A drone's wing has a control flap on each side, and this part is the flap's outer surface. Each flap has an upper and a lower half; 240 halves a year.
- The flap turns ±30° on a 4 mm rod.
- The wing's rear web stands 14 mm ahead of the rod's axis.
- The flap's trailing edge lines up with the wing's, 110 mm behind the axis.
- Fixed ribs on a carbon spar leave 521 mm of span between them.
- Inside, a foam core and two end ribs support the surface and are bonded to it. Each end rib stands 0.7 mm out of the surface's end.
- Propeller wash presses on it with about 1 kPa at full thrust.
- It should weigh little, since it hangs behind its hinge.

One shape can serve above and below if the flap's section is symmetrical about its own chord, so a single tool makes all 240. I form it from polycarbonate to a 1 mm wall. The core backs it everywhere that matters, so 1 kPa doesn't ask for more.

The nose is an arc of 9.5 mm radius about the hinge axis. Its distance to the web therefore stays 4.5 mm at every angle. Straight flanks run from it, tangent, to a trailing edge of 1.5 mm radius, 110 mm behind the axis. The skin is parted on the chord plane, less half a bond line of 0.15 mm, so neither half has an undercut.

The length is 517 mm, which leaves 2 mm to the fixed rib at each end. The flap's own end ribs take 0.7 mm of that, so the flap has 1.3 mm at each end, 2.6 mm in all. Polycarbonate of this length grows by about 0.035 mm per °C and the carbon spar hardly at all, so that is enough for over 70 °C above the temperature at assembly. A skin of 519 mm would leave only 0.6 mm in all, and the flap could jam once it is 17 °C warmer. The end ribs go in 1 mm further at each end than they would in that longer skin, and I ask the core's designer to make the core 2 mm shorter, 510 mm, to fit between them.

The part in FreeCAD (millimetres):

```python
"""Elevon skin."""

import math
import FreeCAD as App
import Part
from FreeCAD import Vector

BOND = 0.15              # adhesive line
SKIN = 1.0
TRAILING = 1162
ROOT = 285
FOLD = 820
FLANGE = 11              # thickness of the outboard fixed rib
ELEVON_Y = 1052
ELEVON_Z = 4.4
ELEVON_NOSE = 9.5
ELEVON_ENDS = (ROOT + 5, FOLD - FLANGE - 2)      # 2 mm from the fixed ribs, so that the flap can grow when warm
ELEVON_CHORD = math.hypot(TRAILING - ELEVON_Y, ELEVON_Z)


def elevon_section(by, chord=ELEVON_CHORD - 1.5):
    """About the hinge line, chord along Y, grown from the inside of the skin."""
    slope = (ELEVON_NOSE - 1.5) / (ELEVON_CHORD - 1.5)
    nose, across = ELEVON_NOSE - SKIN + by, math.sqrt(1 - slope ** 2)
    tail = nose - slope * chord
    nose_top = Vector(0, nose * slope, nose * across)
    nose_bottom = Vector(0, nose * slope, -nose * across)
    tail_top = Vector(0, chord + tail * slope, tail * across)
    tail_bottom = Vector(0, chord + tail * slope, -tail * across)
    return Part.Face(Part.Wire([
        Part.Arc(nose_top, Vector(0, -nose, 0), nose_bottom).toShape(),
        Part.LineSegment(nose_bottom, tail_bottom).toShape(),
        Part.Arc(tail_bottom, Vector(0, chord + tail, 0), tail_top).toShape(),
        Part.LineSegment(tail_top, nose_top).toShape(),
    ]))


def make_elevon_skin():
    span = ELEVON_ENDS[1] - ELEVON_ENDS[0]
    outside, inside = (elevon_section(by) for by in (SKIN, 0))
    skin = outside.translated(Vector(-span / 2, 0, 0)).extrude(Vector(span, 0, 0))
    skin = skin.cut(inside.translated(Vector(-FOLD, 0, 0)).extrude(Vector(2 * FOLD, 0, 0)))
    upper = Part.makeBox(2 * FOLD, 2 * ELEVON_CHORD, 2 * ELEVON_NOSE,
                         Vector(-FOLD, -ELEVON_CHORD / 2, BOND / 2))
    return skin.common(upper)


result = make_elevon_skin()
Part.show(result)
```
